The player of a tabletop basketball game taps one end of this part, and the other end throws a 2 g ball, 27 mm across, up and forward.

Origin: the pivot axis, 16.5 mm above the table, y toward the ball. The frame's cheeks stand 19.4 mm apart there, with holes of 3.7 mm; they can spread slightly. The ball rests with its centre at y 50.5, 3.5 mm above the axis, over a channel 11 mm wide. The channel's floor is 14.5 mm below the axis and the part must rest there between shots, returning without a spring. The table is free under the finger end.

The ball should leave 15 to 27 degrees forward of upright at 2.1 to 2.4 m/s. A child may lean on the finger end with 50 N once it is down. We make 60,000 a year.

A finger moves slower than the ball must, so the arms are unequal: the pad's centre is 28 mm from the pivot, the ball about 50. At 2.4 m/s the finger needs only about 1.3 m/s. The longer tongue is also the heavier end and falls back by itself.

A flat tongue would push the ball straight up when level and backward after that. The tip therefore rises to a crest at 42 mm and slopes down from there by 20 degrees, which drives the ball forward. The resulting angle needs a test.

The table stops the pad. With 50 N on it, the pivot carries 50 × 8.25/36.25 = 11 N. The 9.5 x 2.8 mm neck then sees about 18 MPa and the dished pad just under 30, which ABS takes. The dished pad, 16.5 mm across, centres the finger.

Trunnions of 3.4 mm reach 0.8 mm into the cheeks, short enough to snap in. The piece is injection moulded, parted through their axis, with the crest cored from below.

CAD program (build123d, mm):

```python
"""Catapult lever."""

from math import radians, tan
from build123d import *

WALL = 1.6  # on each side of the core under the crest
THIN = 1.4  # the pad's rim round its dish
DRAFT = 0.6
PLAY = 0.15
FRAME_W = 27.5
FLOOR_T = 2
CHEEK_T = 4.2
TRUNNION_Z = 16.5
LEVER_W, LEVER_T, TONGUE_L, PAD_D, PAD_Y, PAD_DISH = 9.5, 2.8, 52, 16.5, -28, 0.9
KICK_FOOT, KICK_CREST, KICK_ANGLE = 35, 42, 20  # the tongue's tip falls away toward the hoop under the ball
BELLY_W, BELLY_L, AXLE_BAR_D, TRUNNION_D, TRUNNION_IN = 12.5, 21, 4.4, 3.4, 0.8
CHEEK_X = FRAME_W / 2 - CHEEK_T
CHEEK_AT_PIVOT = CHEEK_X + (TRUNNION_Z - FLOOR_T) * tan(radians(DRAFT))


def slope(height, angle=DRAFT):
    return height * tan(radians(angle))


def pads(z, places, width, length=None, radius=0):
    """Circles, or rectangles with a length, at those places on the level z."""
    with BuildSketch(Plane.XY.offset(z)) as sketch:
        with Locations(*places):
            if length is None:
                Circle(width / 2)
            elif radius:
                RectangleRounded(width, length, radius)
            else:
                Rectangle(width, length)
    return sketch.sketch


def drafted(sketch, amount, angle=DRAFT, mode=Mode.ADD):
    """Extrudes a level sketch into the part that is being built; its sides close in by the draft angle."""
    solids = []
    for face in sketch.faces():
        way = Vector(0, 0, 1 if amount > 0 else -1)
        solid = Solid.extrude(face, way * abs(amount))
        sides = [f for f in solid.faces() if abs(f.normal_at().Z) < 0.5]
        solids.append(solid.draft(sides, Plane(face.center(), z_dir=way), angle))
    add(solids, mode=mode)


def profile(plane, *corners):
    """A polygon on a plane; a corner's third number rounds it."""
    points = [c[:2] for c in corners]
    if sum(a[0] * b[1] - a[1] * b[0] for a, b in zip(points, points[1:] + points[:1])) < 0:
        points.reverse()
    with BuildSketch(plane) as sketch:
        Polygon(*points, align=None)
        for x, y, radius in (c for c in corners if len(c) > 2):
            fillet(sketch.vertices().sort_by_distance((x, y, 0))[0], radius)
    return sketch.sketch


def mirrored(*corners):
    """The right half of an outline, and then its left half."""
    return [*corners, *((-c[0], *c[1:]) for c in reversed(corners))]


crest = slope(TONGUE_L - KICK_CREST, KICK_ANGLE)
with BuildPart() as lever:
    with BuildSketch():
        waist, belly = LEVER_W / 2, BELLY_W / 2
        add(profile(Plane.XY, *mirrored((waist, PAD_Y), (waist, -5), (belly, -3), (belly, BELLY_L), (waist, BELLY_L + 2), (waist, TONGUE_L, 1.5))))
        with Locations((0, PAD_Y)):
            Circle(PAD_D / 2)
        fillet(vertices().sort_by_distance((0, PAD_Y + PAD_D / 2, 0))[:2], 5)
    extrude(amount=LEVER_T / 2, both=True)
    # the ramp at the tip drives the ball forward even when the lever has swung past level; it is cored from below
    drafted(pads(LEVER_T / 2, [(0, KICK_CREST)], LEVER_W, 2 * (KICK_CREST - KICK_FOOT)), crest, angle=1)
    ramp = (KICK_FOOT, LEVER_T / 2), (KICK_CREST, crest, 3), (TONGUE_L, 0)
    extrude(profile(Plane.YZ, *ramp, (TONGUE_L, LEVER_W), (KICK_FOOT, LEVER_W)), LEVER_W, both=True, mode=Mode.SUBTRACT)
    drafted(pads(-LEVER_T / 2, [(0, KICK_CREST)], LEVER_W - 2 * WALL, KICK_CREST - KICK_FOOT, 1), LEVER_T - 0.5, angle=10, mode=Mode.SUBTRACT)
    dish = ((PAD_D / 2 - THIN) ** 2 + PAD_DISH**2) / (2 * PAD_DISH)
    with Locations(Location((0, PAD_Y, LEVER_T / 2 - PAD_DISH + dish), (90, 0, 0))):
        Sphere(dish, rotation=(0, 0, 180), mode=Mode.SUBTRACT)
    Cylinder(AXLE_BAR_D / 2, 2 * (CHEEK_AT_PIVOT - PLAY), rotation=(0, 90, 0))
    Cylinder(TRUNNION_D / 2, 2 * (CHEEK_AT_PIVOT + TRUNNION_IN), rotation=(0, 90, 0))
    ends = lever.edges().group_by(Axis.X)
    chamfer(ends[0] + ends[-1], PLAY)

result = lever.part
```
